- Job: closes the fixed end of a vacuum capacitor, carries its fixed electrode and is one of its two terminals.
- Datum: the outer face, z = 0. It lies flat on a busbar held by four M5 screws on a 51 mm circle.
- Collar, brazed on for the vacuum seal: underside at z = 6, flat out to 45 mm diameter, floor 1.5 mm thick with a 35 mm hole. Outside the flat it curves up to 51 mm diameter, over the screws.
- Electrode cups: a stack with 16 mm holes, lowest floor at z = 7.7.
- Pin socket: 15.98 mm diameter, brazed in, foot at z = 2.5. It centres the cups.
- Load: 100 A at 13.56 MHz, heat out to the busbar, air pressure outside.
- Brazing at 800 °C.
- 3,000 a year.

The plate must carry current and heat, hold vacuum and survive brazing, so it is oxygen-free copper, silvered outside afterwards. It is round with concentric seats, which makes it a turned part.

The foot is 60 mm across. That leaves 2 mm of copper outside the M5 holes on their 51 mm circle. A 45 mm pad rises to z = 6 for the collar, and a 34.94 mm spigot centres the collar's 35 mm hole with a 0.06 mm braze gap.

The spigot ends at z = 7.7, which is 0.2 mm above the collar's floor. The cups therefore sit on a turned face and not on drawn sheet. A blind 16 mm bore takes the socket and leaves 2.5 mm of solid copper under it.

The M5 holes can go right through the 5 mm foot, because they come out beyond the pad, on the air side. Screws may enter by 6 mm, no more, or they touch the collar.

The model, in OpenSCAD:

```openscad
// Fixed end plate.

$fn = 96;

BRAZE_GAP = 0.06;
EDGE = 0.3;
BODY_D = 60;
// four M5; screws go in 6 at most, for the collar lies over them
FOOT_T = 5;
FOOT_PCD = 51;
// seats of the collar and the fixed cups
PAD_D = 45;
PAD_Z = 6;
SEAT_D = 35;
SEAT_Z = 7.7;
STEM_D = 16;
SOCKET_Z = 2.5;
eps = 0.01;

// A round along z.
module rod(d, low, high) {
    translate([0, 0, low])
        cylinder(d = d, h = high - low);
}

module bolt_circle(d, count, start = 0) {
    for (i = [0 : count - 1])
        rotate([0, 0, start + i * 360 / count])
            translate([d / 2, 0, 0])
                children();
}

difference() {
    union() {
        // foot, chamfered at both rims
        hull() {
            rod(BODY_D - 2 * EDGE, 0, FOOT_T);
            rod(BODY_D, EDGE, FOOT_T - EDGE);
        }
        rod(PAD_D, FOOT_T - eps, PAD_Z);
        rod(SEAT_D - BRAZE_GAP, PAD_Z - eps, SEAT_Z);
    }
    rod(STEM_D, SOCKET_Z, SEAT_Z + eps);
    bolt_circle(FOOT_PCD, 4)
        rod(5, -eps, FOOT_T + eps);
}
```
